- Drives the hinged steel belt of a lathe's chip conveyor, at 6 rpm.
- Datum: the casing's front outer face, positive to the rear; the rear outer face is at 315 mm. The shaft passes both sides through slots 28 mm wide.
- Two ball bearings, 20 x 42 x 12 mm, at -13 to -1 and 316 to 328 mm. They move together to tension the belt.
- Two belt wheels, bore 25 mm with 8 mm keyways, at 12 to 44 and 271 to 303 mm. Their teeth must stand in line.
- A chain sprocket, bore 20 mm with a 6 mm keyway, at -36 to -14 mm; chain line at -27.5 mm, pitch diameter 57 mm.
- A guard plate stands at -37 mm.
- A slip clutch limits the torque to 60 N m.
- Coolant and fine chips inside the casing.
- 1,200 a year.

Torque enters at an overhung sprocket, so that end sizes the shaft. The chain pulls with 60 / 0.0285 = 2.1 kN. The weakest section is the inner end of the sprocket's key seat, 13.5 mm from the chain line. Counting only a 16.5 mm round core, shear is 68 MPa and bending 64 MPa, together √(64² + 3 × 68²) = 134 MPa. C45 yields above 300 MPa and needs no hardening here.

The shaft is turned from bright bar, 364 mm long. All seats are ground in one holding, so wheels, bearings and sprocket run true to each other.

The middle is 25 mm thick. Its shoulders, 317 mm apart, rest against the bearings and fix the shaft endwise. The journals are 20.01 mm for a press fit. The sprocket's seat is 19.98 mm, so the front bearing slides over it freely.

Three key seats lie on one line, which sets the teeth of both wheels level. The front end stays 1 mm off the guard plate.

The model, in FreeCAD:

```python
"""Head shaft, along x toward the rear. The casing's front outer face, the brief's datum, lies at x = 150."""

import FreeCAD as App
import Part
from FreeCAD import Vector

CASING_Y = (150, 465)
GEARMOTOR_AT = (2577, 110, 1393)
X, Z = Vector(1, 0, 0), Vector(0, 0, 1)


def key_shape(xs, width, zs):
    r = width / 2
    start, end, z = xs[0] + r, xs[1] - r, zs[0]
    a, b = Vector(start, -r, z), Vector(end, -r, z)
    c, d = Vector(end, r, z), Vector(start, r, z)
    outline = Part.Wire([
        Part.LineSegment(a, b).toShape(),
        Part.Arc(b, Vector(xs[1], 0, z), c).toShape(),
        Part.LineSegment(c, d).toShape(),
        Part.Arc(d, Vector(xs[0], 0, z), a).toShape(),
    ])
    return Part.Face(outline).extrude(Z * (zs[1] - zs[0]))


WHEELS_Y = (CASING_Y[0] + 18, CASING_Y[1] - 18)  # along their shaft, hubs inward
SHAFT_D, JOURNAL_D, JOURNALS = 25, 20.01, [(CASING_Y[0] - 13, CASING_Y[0] - 1), (CASING_Y[1] + 1, CASING_Y[1] + 13)]  # bearing 6004
SPROCKET_X = (4, 26)
WHEEL_KEY, SPROCKET_KEY, WHEEL_KEY_X, SPROCKET_KEY_X = (8, (8.5, 15.5)), (6, (6.5, 12.5)), (-4, 24), (6, 26)
WHEEL_KEYS_X = [
    (WHEELS_Y[0] + WHEEL_KEY_X[0], WHEELS_Y[0] + WHEEL_KEY_X[1]),
    (WHEELS_Y[1] - WHEEL_KEY_X[1], WHEELS_Y[1] - WHEEL_KEY_X[0]),
]

start = GEARMOTOR_AT[1] + SPROCKET_X[0]
drive_r, journal_r, shaft_r = 19.98 / 2, JOURNAL_D / 2, (SHAFT_D - 0.02) / 2
lead = 0.5
small_lead = (journal_r - drive_r) / 2  # half the height of the low step

# Half section as (place along the axis, radius)
profile = [
    (start, 0),
    (start, drive_r - lead),
    (start + lead, drive_r),
    (JOURNALS[0][0], drive_r),
    (JOURNALS[0][0], journal_r - small_lead),
    (JOURNALS[0][0] + small_lead, journal_r),
    (JOURNALS[0][1], journal_r),
    (JOURNALS[0][1], shaft_r - lead),
    (JOURNALS[0][1] + lead, shaft_r),
    (JOURNALS[1][0] - lead, shaft_r),
    (JOURNALS[1][0], shaft_r - lead),
    (JOURNALS[1][0], journal_r),
    (JOURNALS[1][1] - lead, journal_r),
    (JOURNALS[1][1], journal_r - lead),
    (JOURNALS[1][1], 0),
]
points = [Vector(x, r, 0) for x, r in profile]
section = Part.Face(Part.makePolygon(points + points[:1]))
shaft = section.revolve(Vector(0, 0, 0), X, 360)

for span in WHEEL_KEYS_X:
    shaft = shaft.cut(key_shape(span, *WHEEL_KEY))
shaft = shaft.cut(key_shape([GEARMOTOR_AT[1] + x for x in SPROCKET_KEY_X], *SPROCKET_KEY))

result = shaft
Part.show(result)
```
